Job: carry a direct-drive propeller on a vehicle that dives to 300 m. Zero is the aft face of the front bearing, and aft is positive.

The front bearing is 25 × 47 × 12 mm, at -12 to 0. A pair of angular-contact bearings, 25 mm bore and 15 mm wide each, sits at 25 to 55, followed by an M25 × 1.5 lock nut 7 mm thick. Two 22 mm lip seals run between 72 and 90; behind them is sea water. The propeller's steel bush has an 18 mm bore and lies from 97 to 154. A 6 mm washer and an M12 nut 14.4 mm high hold it. In front, the motor's hub has a 20 mm bore from -66 to -12 and is drawn back against the bearing by an M8 screw. Both hubs have 6 mm keyways.

Torque peaks at 26 N m, either way, at up to 700 rpm. At depth the sea pushes the shaft in with 1.15 kN. Ten a year.

Sea water reaches the aft end, so the shaft is turned from stainless steel 316, 242 mm long, and its seats are ground.

The diameters fall from the middle to both ends, so each part slides to its place. A 31 mm collar between 0 and 25 is the shoulder for both sets of bearings. Aft of it come 25 mm for the pair and their nut, 22 for the seals, 18 for the propeller and a 12 mm thread. Forward come 25 and then 20 mm. The front end stops at -64, 2 mm short of the motor hub's face, so that the M8 screw really clamps the hub.

Keyways are 3.5 mm deep and take 40 mm keys. Under the propeller's key, even a round core of 14.5 mm would see only 43 MPa at 26 N m.

316 is soft for a running lip, so the seals' track from 67 to 97 is hard-chromed and polished. Relief grooves let both nuts tighten fully against their parts.

The model, in build123d:

```python
"""Propeller shaft."""

import math
from typing import NamedTuple
from build123d import *

PITCH = {3: 0.5, 4: 0.7, 5: 0.8, 6: 1, 8: 1.25, 10: 1.5, 12: 1.75, 16: 1.5, 20: 1.5, 22: 1.5}  # ISO 261; fine from M16 on


def tand(angle):
    return math.tan(math.radians(angle))


def facing(point, way):
    """A place at point, with its z along way."""
    return Plane(origin=point, z_dir=way).location


def on_face(points, z, way=1):
    """Places on the face at z, which looks up (1) or down (-1)."""
    return [facing((x, y, z), (0, 0, way)) for x, y in points]


class Holes(NamedTuple):
    """Like holes. Each place lies on the face, and its z points out of the work."""

    places: list
    d: float
    depth: float
    thread: float = 0  # tapped length
    sink: float = 0  # countersink diameter
    ream: bool = False
    lead: float = 0.3  # how far a curved face rises beside the place


def tapped(places, size, length):
    """Blind threads, drilled three pitches deeper."""
    return Holes(places, size, length + 3 * PITCH[size], length)


def steps(z, *rows):
    """A lathe contour from z upward, as (radius, z). A row is (diameter, up to z), or a cone (diameter, diameter, up to z)."""
    points = []
    for *sizes, end in rows:
        points += [p for p in ((sizes[0] / 2, z), (sizes[-1] / 2, end)) if p not in points]
        z = end
    return points


class Round(NamedTuple):
    """The half section of a round piece. Grooves are (diameter, from z, to z)."""

    outside: list
    bore: list = []
    grooves: list = []
    bore_grooves: list = []
    edge: float = 0.5

    def outline(self):
        """Up the outside and down the bore, with a chamfer on each square outer corner."""
        ring = self.outside + (self.bore[::-1] or [(0, self.outside[-1][1]), (0, self.outside[0][1])])
        points = []
        for a, b, c in zip(ring[-1:] + ring, ring, ring[1:] + ring[:1]):
            back, on = Vector(a) - Vector(b), Vector(c) - Vector(b)
            size = min(self.edge, 0.4 * back.length, 0.4 * on.length)
            if size and b[0] and abs(back.dot(on)) < 1e-6 and back.cross(on).Z < 0:
                points += [tuple(Vector(b) + way.normalized() * size)[:2] for way in (back, on)]
            else:
                points.append(b)
        return points


BELL_X = 3776
STEADY_BEARING = (25, 47, 12)
THRUST_BEARING = (25, 52, 15)
PROP_SEAL = (22, 35, 7)
STEADY_Z = -12
THRUST_Z = 25
NUT_Z = THRUST_Z + 2 * THRUST_BEARING[2]
PROP_X, HUB_BORE, BUSH_BORE, HUB_GRIP = 3873, 20, 18, 57
PROP_Z = PROP_X - BELL_X
HUB_WEB_Z = -66
SHAFT_NOSE, SHAFT_TAIL = HUB_WEB_Z + 2, PROP_Z + HUB_GRIP + 24
PROP_SHAFT = Round(
    steps(
        SHAFT_NOSE, (HUB_BORE - 0.02, STEADY_Z + 1), (STEADY_BEARING[0], 0), (31, THRUST_Z), (THRUST_BEARING[0], NUT_Z + 9), (PROP_SEAL[0], PROP_Z),
        (BUSH_BORE - 0.02, PROP_Z + HUB_GRIP - 2), (12, SHAFT_TAIL)
    ),
    grooves=[(22.7, NUT_Z - 2, NUT_Z + 1), (9.4, PROP_Z + HUB_GRIP - 2, PROP_Z + HUB_GRIP + 1.5)],
)
KEY_W = 6
KEY_L = 40
KEY_SHAFT_DEPTH = 3.5
KEYWAYS = [(HUB_BORE, -38), (BUSH_BORE, PROP_Z + 28)]  # shaft diameter, middle


def half_section(shape):
    with BuildSketch(Plane.XZ) as section:
        Polygon(*shape.outline(), align=None)
        for grooves, side in ((shape.grooves, Align.MIN), (shape.bore_grooves, Align.MAX)):
            for d, z0, z1 in grooves:
                with Locations((d / 2, z0)):
                    Rectangle(d / 4, z1 - z0, align=(side, Align.MIN), mode=Mode.SUBTRACT)
    return section.sketch


def hole_shape(holes):
    """One hole with its countersink, its thread at the major diameter, and the drill's point."""
    r, core = holes.d / 2, (holes.d - PITCH[holes.d] if holes.thread else holes.d) / 2
    mouth = [(holes.sink / 2 + holes.lead, holes.lead), (r, r - holes.sink / 2)] if holes.sink else [(r, holes.lead)]
    thread = [(r, -holes.thread), (core, -holes.thread)] if holes.thread else []
    with BuildPart() as hole:
        with BuildSketch(Plane.YZ):
            Polygon((0, holes.lead), (0, -holes.depth - core * tand(31)), (core, -holes.depth), *thread[::-1], *mouth[::-1], align=None)
        revolve(axis=Axis.Z)
    return hole.part


def drill(*patterns):
    """Puts the holes into the piece that is being built."""
    for holes in patterns:
        shape = hole_shape(holes)
        with Locations(*holes.places):
            add(shape, mode=Mode.SUBTRACT)


PROP_SHAFT_HOLE = tapped(on_face([(0, 0)], SHAFT_NOSE, -1), 8, 14)
KEY_SEATS = [Plane((d / 2 - KEY_SHAFT_DEPTH, 0, z), (0, 0, 1), (1, 0, 0)).location for d, z in KEYWAYS]

with BuildPart() as shaft:
    revolve(half_section(PROP_SHAFT), Axis.Z)
    with BuildSketch(*[Plane(seat) for seat in KEY_SEATS]):
        SlotOverall(KEY_L, KEY_W)
    extrude(amount=KEY_W, mode=Mode.SUBTRACT)
    drill(PROP_SHAFT_HOLE)

result = shaft.part
```
